Ground crew keep the satellite dead by leaving this part in its side, and pull it out by hand before flight; a warning tag hangs on it by a thin wire ring. Distances count inward from the wall's outer face. The wall is 1.2 mm thick with a 6.2 mm hole. Behind it a plastic guide with a 5.2 mm bore runs from 3.3 to 8 mm. The lever of a micro switch crosses the axis beyond: a 3 mm wide tip meets it at about 8.2 mm, must push it to 11.5 mm and must not pass 12 mm. Nothing may stand more than 6.5 mm outside the wall. It must stay in by itself when the craft is turned over, yet come out with a few newtons. Three a year, one per craft.

It is handled often and slides in plastic, so I turn it from 303 stainless, which stays smooth without a coating.

The shank is 5.1 mm, 0.1 mm under the guide's bore. A shoulder under the 8 mm head stops on the wall, which has only a 6.2 mm hole, and so sets the depth: the tip ends at 11.5 mm, half a millimetre before the lever's limit. The tip tapers to 3 mm, which also helps it find the bore.

To hold it I use friction, not a latch, so that one pull frees it. An O-ring of 3.5 x 1 mm sits in a groove 1.4 mm wide, centred at 5.8 mm, well inside the guide. Between the 3.5 mm groove floor and the 5.2 mm bore there is 0.85 mm of room, so the 1 mm cord is squeezed by 15 %. The pull is to be tested.

The head is 4.5 mm high, inside the 6.5 mm allowed, with a 1.6 mm eye across it for the tag's ring.

The model, in build123d:

```python
"""Safety pin. z = 0 is the shoulder that meets the wall; the eye in its head takes the ring of the tag."""

from build123d import *

PIN_PLAY = 0.05
SAFETY_BORE = 5.2
SAFETY_LONG, SAFETY_TIP, SAFETY_HEAD, SAFETY_HEAD_HIGH, SAFETY_EYE, SAFETY_CHAMFER = 11.5, 3, 8, 4.5, 1.6, 0.5
GRIP_RING = 3.5
GRIP_WIDE = 1.4
GRIP_AT = 5.8

shank = (SAFETY_BORE - 2 * PIN_PLAY) / 2
with BuildPart() as pin:
    with BuildSketch(Plane.XZ) as half:
        Polygon((0, -SAFETY_HEAD_HIGH), (SAFETY_HEAD / 2, -SAFETY_HEAD_HIGH), (SAFETY_HEAD / 2, 0), (shank, 0), (shank, SAFETY_LONG), (0, SAFETY_LONG), align=None)
        chamfer([v for v in half.vertices() if v.X > 0.1 and v.Y < -1], SAFETY_CHAMFER)
        chamfer([v for v in half.vertices() if v.X > 0.1 and v.Y > 1], shank - SAFETY_TIP / 2)
        with Locations((GRIP_RING / 2, GRIP_AT)):
            Rectangle(shank, GRIP_WIDE, align=(Align.MIN, Align.CENTER), mode=Mode.SUBTRACT)
    revolve(axis=Axis.Z)
    with Locations(Pos(0, 0, -SAFETY_HEAD_HIGH / 2) * Rot(90, 0, 0)):
        Hole(SAFETY_EYE / 2)

result = pin.part
```
